Gas samples enter an analyser through a rubber septum on a heated inlet. Needed: the piece that holds the septum down, seals it and leads the needle in. The septum is changed often, with a spanner.

- Datum: the inlet's flat end face, on which the septum lies. Below it the inlet has an M12 x 1 male thread, 8 mm long, and a 4.2 mm bore.
- Septum: silicone, 11 x 3 mm, pre-pierced. It seals when squeezed by about 0.4 mm.
- Needle: 0.64 mm thick; it may arrive 2 mm off the axis.
- A ring magnet, 15 mm outside and 6 mm inside, lands on top with up to 12 N and must lift off freely.
- The needle reaches 25 mm below the face on which that ring lands, and must pass a gas port 17 mm below the datum.
- Temperature: 150 °C.
- Quantity: 25 a year.

Because a magnet lands on it, the nut must not be magnetic. Stainless 303 is hardly so, turns well and stands 150 °C. I turn it from 18 mm bar, which leaves 3 mm of wall round the M12 thread and a top wide enough for the 15 mm ring.

Needle reach limits the height: 25 - 17 leaves at most 8 mm above the datum. I use 6, so the tip ends 19 mm down, past the port's middle.

Inside, an 11 mm recess keeps the septum central. Its roof stands 2.6 mm above the seat when the septum is tight. With a 1 mm pitch, the 0.4 mm squeeze is 0.4 of a turn after first touch.

A 45° cone leads in from 6 mm to a 2 mm hole. It catches a 0.64 mm needle up to 2.7 mm off the axis, while the small hole leaves most of the septum backed. Two milled flats, 16 mm apart, take the spanner.

CAD program (CadQuery, mm):

```python
"""Septum nut."""

import cadquery as cq

SIDES = (-1, 1)
INLET_THREAD = 12
SEPTUM_D = 11
SEPTUM_SQUEEZED = 2.6
NUT_Z = (-6, 6)
NUT_DIAMETERS = (18, 36)
NUT_FLATS = (16, 32)
NUT_FLAT_Z = 1
NUT_MOUTH = 6
NUT_WAY = 2


def septum_nut(d, flats):
    """Tapped M12 x 1 below the septum, with a cone that leads the needle in, and two flats for a spanner."""
    (low, high), r = NUT_Z, INLET_THREAD / 2
    body = (
        cq.Workplane("XZ")
        .polyline([
            (r, low), (d / 2, low),
            (d / 2, high - 0.5), (d / 2 - 0.5, high),
            (NUT_MOUTH / 2, high), (NUT_WAY / 2, high - (NUT_MOUTH - NUT_WAY) / 2),
            (NUT_WAY / 2, SEPTUM_SQUEEZED), (SEPTUM_D / 2, SEPTUM_SQUEEZED),
            (SEPTUM_D / 2, 0.5), (r, 0.5),
        ])
        .close()
        .revolve(360, (0, 0, 0), (0, 1, 0))
    )
    beside_flats = (
        cq.Workplane("XY", origin=(0, 0, NUT_FLAT_Z))
        .pushPoints([(0, s * (d + flats) / 4) for s in SIDES])
        .rect(d, (d - flats) / 2)
        .extrude(high - NUT_FLAT_Z)
    )
    return body.cut(beside_flats)


result = septum_nut(NUT_DIAMETERS[0], NUT_FLATS[0])
```
